Two of these floating plates seal the gears' sides in each pump, so we need 8,000 a year.

View the plate from the gears, outlet at +x, origin midway between the gear axes at (0, ±16).

- Chamber: two 38.06 mm bores. Plate and running gap share 4.1 mm of depth.
- Gears: 10 teeth, tips 38 mm, roots 24.9, base pitch 8.86, working pressure angle 28.2 degrees.
- Journals: 20 mm, with 1 mm fillets at the gear.
- Bushes, 22 mm outside, stand 2.5 mm in from behind.
- A seal in the cover bears on the plate's back. Its 4 mm groove runs round both bushes, crosses between them at x = -5 to -1, and leaves over the inlet-side rim at y = ±16.5 to ±20.5. It keeps outlet oil from the bushes and the inlet.
- Inlet opening: 20 mm high; outlet: 15 mm.
- Key pocket in the body: 10 mm across, 4 deep, at (18.1, -10.1). Any wrong position must show by hand.

Outlet oil at 210 bar presses on the back, up to that seal. It must also reach round each gear to a fixed angle. Oil trapped in the mesh must escape, and the parting teeth should draw oil through both bushes. Surface speed reaches 6 m/s.

The plate rubs on hardened steel and must follow wear, so it is phosphor bronze, blanked, milled and ground flat on both faces. It is 4 mm thick, which leaves 0.1 mm for the gap.

Its two 38.00 mm discs clear the bores by 0.03. The 22 mm holes just pass the journal fillets; that leaves only 1.45 mm of land to the tooth roots. Sockets 22.3 mm wide and 3 deep take the bush ends.

A 1.2 mm step in the rim leads outlet oil round each gear, leaving about 48 degrees to seal before the inlet. That exceeds one 36 degree tooth pitch.

The two vents are 7.8 mm apart: 8.86 x cos 28.2°, the width of the trapped pocket. So they relieve it without joining outlet to inlet. A slot links the inlet vent to both holes.

A lug of 2.5 mm radius enters the pocket. Elsewhere it lands on the body and holds the plate proud.

CAD program (FreeCAD, mm):

```python
"""Side plate. Its back is z = 0, with sockets for the bushes; the two vents in its face let trapped oil out of the mesh, and a slot joins the inlet's vent to both bushes."""

import math

import FreeCAD as App
import Part
from FreeCAD import Vector

MODULE = 3
TEETH = 10
SHIFT = 0.4
CENTRES = 32
TIP_CUT = 0.2
GEAR_D = MODULE * (TEETH + 2 + 2 * SHIFT) - 2 * TIP_CUT
AXES = [Vector(0, -CENTRES / 2, 0), Vector(0, CENTRES / 2, 0)]
DRIVE, IDLER = AXES
CHAMBER_D = GEAR_D + 0.06
BUSH_OD = 22
BUSH_OUT = 2.5
PLATE_T = 4
PLATE_D = CHAMBER_D - 0.06
PLATE_HOLE = 22
PLATE_WAIST_R = 5
PLATE_SOCKET_D, PLATE_SOCKET_DEPTH = BUSH_OD + 0.3, BUSH_OUT + 0.5
LUG_ANGLE, LUG_R = 18, 2.5  # a one-handed key: unless it meets its pocket, it lands on the body's face and keeps the plate out
FEED_R, FEED_W, FEED_FROM, FEED_TO = 19.8, 4, -35, 145  # a step in the rim leads outlet pressure round to a fixed angle
VENT_LAND, VENT_W, VENT_DEPTH, VENT_R = 7.8, 9, 1.2, 2.5
OIL_SLOT_L = 18  # through it the parting teeth suck cool oil along both bushes


def polar(r, degrees, centre=Vector(0, 0, 0)):
    angle = math.radians(degrees)
    return centre + Vector(r * math.cos(angle), r * math.sin(angle), 0)


def arc(start, middle, end):
    return Part.Arc(start, middle, end).toShape()


def prism(edges, height):
    return Part.Face(Part.Wire(edges)).extrude(Vector(0, 0, height))


def plate_blank():
    """Two discs and the lug, blended."""
    reach = PLATE_D / 2 + PLATE_WAIST_R
    waist = math.sqrt(reach**2 - (CENTRES / 2) ** 2)
    # where the waist's arcs touch the discs
    x = waist * PLATE_D / 2 / reach
    y = CENTRES / 2 * PLATE_WAIST_R / reach
    end = (CENTRES + PLATE_D) / 2
    discs = prism(
        [
            arc(Vector(x, -y, 0), Vector(waist - PLATE_WAIST_R, 0, 0), Vector(x, y, 0)),
            arc(Vector(x, y, 0), Vector(0, end, 0), Vector(-x, y, 0)),
            arc(Vector(-x, y, 0), Vector(PLATE_WAIST_R - waist, 0, 0), Vector(-x, -y, 0)),
            arc(Vector(-x, -y, 0), Vector(0, -end, 0), Vector(x, -y, 0)),
        ],
        PLATE_T,
    )
    lug = Part.makeCylinder(LUG_R, PLATE_T, polar(PLATE_D / 2, LUG_ANGLE, DRIVE))
    blank = discs.fuse(lug).removeSplitter()

    # the two corners between the lug and its disc
    half_angle = math.degrees(2 * math.asin(LUG_R / PLATE_D))
    corners = [
        polar(PLATE_D / 2, angle, DRIVE) + Vector(0, 0, PLATE_T / 2)
        for angle in (LUG_ANGLE - half_angle, LUG_ANGLE + half_angle)
    ]
    edges = [
        min(blank.Edges, key=lambda e: e.CenterOfMass.distanceToPoint(corner))
        for corner in corners
    ]
    return blank.makeFillet(LUG_R, edges)


holes = [Part.makeCylinder(PLATE_HOLE / 2, PLATE_T, axis) for axis in AXES]
sockets = [Part.makeCylinder(PLATE_SOCKET_D / 2, PLATE_SOCKET_DEPTH, axis) for axis in AXES]

floor = PLATE_T - VENT_DEPTH

feed_mid = (FEED_FROM + FEED_TO) / 2
feed_in, feed_out = FEED_R - FEED_W / 2, FEED_R + FEED_W / 2
feed_centre = IDLER + Vector(0, 0, floor)
feed_start = polar(FEED_R, FEED_FROM, feed_centre)
feed_end = polar(FEED_R, FEED_TO, feed_centre)
feed = prism(
    [
        arc(
            polar(feed_out, FEED_FROM, feed_centre),
            polar(feed_out, feed_mid, feed_centre),
            polar(feed_out, FEED_TO, feed_centre),
        ),
        arc(
            polar(feed_out, FEED_TO, feed_centre),
            polar(FEED_W / 2, FEED_TO + 90, feed_end),
            polar(feed_in, FEED_TO, feed_centre),
        ),
        arc(
            polar(feed_in, FEED_TO, feed_centre),
            polar(feed_in, feed_mid, feed_centre),
            polar(feed_in, FEED_FROM, feed_centre),
        ),
        arc(
            polar(feed_in, FEED_FROM, feed_centre),
            polar(FEED_W / 2, FEED_FROM - 90, feed_start),
            polar(feed_out, FEED_FROM, feed_centre),
        ),
    ],
    VENT_DEPTH,
)

vent_x = (VENT_LAND + PLATE_D) / 2
vents = []
for x in (-vent_x, vent_x):
    vent = Part.makeBox(PLATE_D, VENT_W, VENT_DEPTH, Vector(x - PLATE_D / 2, -VENT_W / 2, floor))
    upright = [e for e in vent.Edges if abs(e.tangentAt(e.FirstParameter).z) > 0.9]
    vents.append(vent.makeFillet(VENT_R, upright))

slot_x = -(VENT_LAND + FEED_W) / 2
left, right = slot_x - FEED_W / 2, slot_x + FEED_W / 2
straight, tip = OIL_SLOT_L / 2, (OIL_SLOT_L + FEED_W) / 2
oil_slot = prism(
    [
        Part.LineSegment(Vector(right, -straight, floor), Vector(right, straight, floor)).toShape(),
        arc(Vector(right, straight, floor), Vector(slot_x, tip, floor), Vector(left, straight, floor)),
        Part.LineSegment(Vector(left, straight, floor), Vector(left, -straight, floor)).toShape(),
        arc(Vector(left, -straight, floor), Vector(slot_x, -tip, floor), Vector(right, -straight, floor)),
    ],
    VENT_DEPTH,
)

plate = plate_blank()
for tool in [
    *holes,
    *sockets,
    feed,
    feed.mirror(Vector(0, 0, 0), Vector(0, 1, 0)),
    *vents,
    oil_slot,
]:
    plate = plate.cut(tool)

result = plate.removeSplitter()
Part.show(result)
```
